A feed disc carries 40 mm balls one at a time to a hole in the floor of a hopper. Other balls lie on top and would follow into the hole or wedge there. We need something over the hole that holds them back.
- Datum: floor z = 0, disc axis at x = y = 0. Hole 44 across at (0, 41). The disc turns anticlockwise seen from above.
- The ball being served passes underneath, its top at z = 40.
- Fixing: two posts, 4.4 across, at (75, 63) and (50, 81), tops at z = 73, which can be bored from above.
- Keep clear of a turning cone that reaches 18.3 from the axis at z = 42, and of a fence of radius 65 to 67, 35 high.
- A ball half in the hole can be pushed against it with up to 8 N. It must give way and come back.
- 12,000 a year, dry room.

It has to be soft, since a stiff bar would pinch a half-entered ball against the disc. A hairpin of 1 mm spring wire does that, and takes only bending: no tool to speak of. Stainless 301 keeps its spring and doesn't rust on handling.

The two ends stand 6.5 deep in the posts, glued into 1.1 holes so that a ball pushing from below can't lift them out. From there the wire rises to about z = 78, and long legs come down at a slant to two arms 20 apart at z = 42, joined by a rounded nose 30 from the axis. The wire's underside is at 41.5, so the served ball passes with 1.5 to spare, and the nose stays well clear of the cone.

The arms point 9 degrees upstream of the hole, where the following balls arrive, and the legs slant against their way, so a ball that is only half in is turned aside.

Taken as two straight 100 mm cantilevers, the tip has 2 × 3 × 190,000 × 0.049/100³ = 0.056 N/mm. One resting ball, 0.026 N, bends it by half a millimetre. A half-entered ball that works its way out under the wire has its middle below it, so it lifts the wire by 20 at most. It does so over the hole, 41 from the axis, which is nearer the posts than the tip is, so straight legs would flatter the sum. With bending and twist counted along the legs as they are bent, each gives about 15 mm per newton there and takes 20/15 = 1.3 N. That is 2.6 N in all, far less than 8. The posts are some 65 away in plan, so it puts 1.3 × 65/0.098 = 860 MPa in each leg at its post. Hard 301 yields at about 1,000, so the wire comes back, but with little to spare.

The model, in build123d:

```python
"""Guard. z = 0 is the hopper's floor. A soft hairpin over the entry hole: the ball being served passes under it, and the others are held back.
Its long legs slant against the balls' way, so it gives and turns aside a ball that is only half in."""

from build123d import *

GUARD_D, GUARD_W, GUARD_AT, GUARD_H, GUARD_TIP, GUARD_KNEE, GUARD_ARCH, GUARD_BEND, GUARD_NOSE = 1, 20, 81, 42, 30, 66, 82, 4.5, 8
GUARD_POSTS = [(75, 63), (50, 81)]
GUARD_SEAT = 73
GUARD_GRIP = 6.5


def guard_corners():
    """The wire's ends and corners from post to post, and the corners' radii."""
    sides = [[Vector(*post, GUARD_SEAT - GUARD_GRIP), Vector(*post, GUARD_ARCH), *(Vector(r, s * GUARD_W / 2, GUARD_H).rotate(Axis.Z, GUARD_AT) for r in (GUARD_KNEE, GUARD_TIP))]
             for post, s in zip(GUARD_POSTS, (-1, 1))]
    radii = [GUARD_BEND, GUARD_BEND, GUARD_NOSE]
    return sides[0] + sides[1][::-1], radii + radii[::-1]


corners, radii = guard_corners()
with BuildPart() as guard:
    with BuildLine() as path:
        FilletPolyline(*corners, radius=radii)
    with BuildSketch(Plane(corners[0])):
        Circle(GUARD_D / 2)
    sweep(path=path.wire())

result = guard.part
```
